This sheet builds the core of a ten-pole servo rotor, which has two rows of magnets, each 23 mm long, with the second row turned 3° from the first. From the shaft's axis, the seat is knurled and 22.06 mm in diameter over the knurl, with a keyway 4 mm wide whose floor lies at 9.8 mm, and each row carries ten flat-based magnets, 11.1 mm wide and 3.7 mm thick in the middle, whose crowns must stand at 22.7 mm radius. The rotor passes 7.17 N m at peak and runs up to 6000 rpm, where each magnet pulls outward with 47 N; its flux is nearly steady. Only one press tool is available for both rows, and 880,000 sheets are needed a year.

Steady flux makes little eddy current, so plain DC01 sheet 1 mm thick will do, and it halves the press strokes against 0.5 mm sheet. Five 2 mm pegs on a 15 mm radius, midway between bore and magnet seats, lock each sheet to the next in the die.

Ten flats lie 19 mm from the axis, which puts the crowns at 22.7 mm. They are 11.25 mm wide. The ribs between them space the magnets with 0.15 mm of play while the glue sets.

A tongue 3.95 mm wide in the bore runs in the shaft's keyway. The flats are set 1.5° off this tongue. A stack turned over has them 1.5° off the other way, so one tool makes both rows and their 3° offset. The bore is 22 mm, a 0.06 mm press on the shaft's knurl, and the tongue stops 0.3 mm short of the keyway's floor.

The model, in CadQuery:

```python
"""Rotor lamination."""

import math
import cadquery as cq

TEETH = 12
PUNCH_R = 0.3
DIMPLE_TIGHT = 0.02
POLES, CORE_OD, CORE_FLAT, CORE_BORE, MAGNET_PLAY = 10, 42.2, 19, 22, 0.15
MAGNET_W = 11.1
MAGNET_T = 3.7
STAGGER = 180 / math.lcm(TEETH, POLES)  # half a cogging period
CORE_SHEET = 1  # the flux in the core is steady, so that plain sheet will do
CORE_DIMPLE_D, CORE_DIMPLE_R = 2, 15
CORE_KEY_W, CORE_KEY_X, CORE_KEY_PLAY = 4, 10.1, 0.05  # a tongue in each sheet's bore


def polar(r, angle):
    return r * math.cos(math.radians(angle)), r * math.sin(math.radians(angle))


def ring_of(r, count, start=0):
    return [polar(r, start + k * 360 / count) for k in range(count)]


CORE_DIMPLES = ring_of(CORE_DIMPLE_R, POLES // 2, 360 / POLES)


def rotor_blank(t):
    """Ten flat seats; the ribs between them space the magnets while their glue sets. The seats lie half the stagger off the tongue, so that a pack turned over makes the other row."""
    key = (
        cq.Workplane("XY")
        .box(CORE_KEY_W, CORE_KEY_W - CORE_KEY_PLAY, t, centered=(False, True, False))
        .edges("|Z")
        .fillet(PUNCH_R)
        .translate((CORE_KEY_X, 0, 0))
    )
    seats = (
        cq.Workplane("XY")
        .polarArray(CORE_FLAT + MAGNET_T / 2, STAGGER / 2, 360, POLES)
        .rect(MAGNET_T, MAGNET_W + MAGNET_PLAY)
        .extrude(t)
    )
    return (
        cq.Workplane("XY")
        .circle(CORE_OD / 2)
        .circle(CORE_BORE / 2)
        .extrude(t)
        .cut(seats)
        .union(key)
    )


t = CORE_SHEET
d = CORE_DIMPLE_D

hollows = cq.Workplane("XY").pushPoints(CORE_DIMPLES).circle(d / 2).extrude(t / 2)
bumps = (
    cq.Workplane("XY", origin=(0, 0, t))
    .pushPoints(CORE_DIMPLES)
    .circle((d + DIMPLE_TIGHT) / 2)
    .extrude(t / 2)
)

result = rotor_blank(t).cut(hollows).union(bumps)
```
